- Needed: 20,000 a year.
- One sits at each end of a servo rotor. It stops the magnets from moving endwise and gives metal to remove when the rotor is balanced.
- Shaft: steel, seat 36.04 mm; the disc is fitted from one end and must not creep.
- Magnets: ring between radii 30.1 and 37.1 mm, against the disc's face. The disc must not lead flux across their ends.
- Stator bore: 77 mm.
- Bearing boss of the front shield: 4.5 mm from the end of the core.
- Runs at 1500 rpm and about 110 °C.

Flux must not short across the magnet ends, which rules out plain steel. Stainless 304 is practically non-magnetic, strong and easily blanked from sheet. Only the bore needs accuracy, so it is turned after blanking.

At 73 mm across, the disc covers 6.4 of the magnets' 7 mm and stays 2 mm clear of the stator bore. It is 3 mm thick, 1.5 mm short of the bearing boss.

304 grows more than the shaft: 5e-6 x 36 x 90 = 0.016 mm by 110 °C. The bore is therefore 35.98 mm, 0.06 mm tight when cold and still about 0.04 mm tight when hot. Warmed to 250 °C, the disc opens by 0.14 mm and slides on. A 0.5 mm chamfer on the leading side guides it.

CAD program (build123d, mm):

```python
"""Balance disc."""

from build123d import *

LEAD_IN = 0.5
SEAT_D, SEAT_FIT, DISC_T, DISC_D = 36, 0.04, 3, 73
DISC_FIT = 0.06  # the discs go on at 250 C, and still grip when the rotor runs hot
DISC_BORE = SEAT_D + SEAT_FIT - DISC_FIT
UP = (Align.CENTER, Align.CENTER, Align.MIN)

with BuildPart() as disc:
    Cylinder(DISC_D / 2, DISC_T, align=UP)
    with Locations((0, 0, DISC_T)):
        CounterSinkHole(DISC_BORE / 2, DISC_BORE / 2 + LEAD_IN, counter_sink_angle=90)

result = disc.part
```
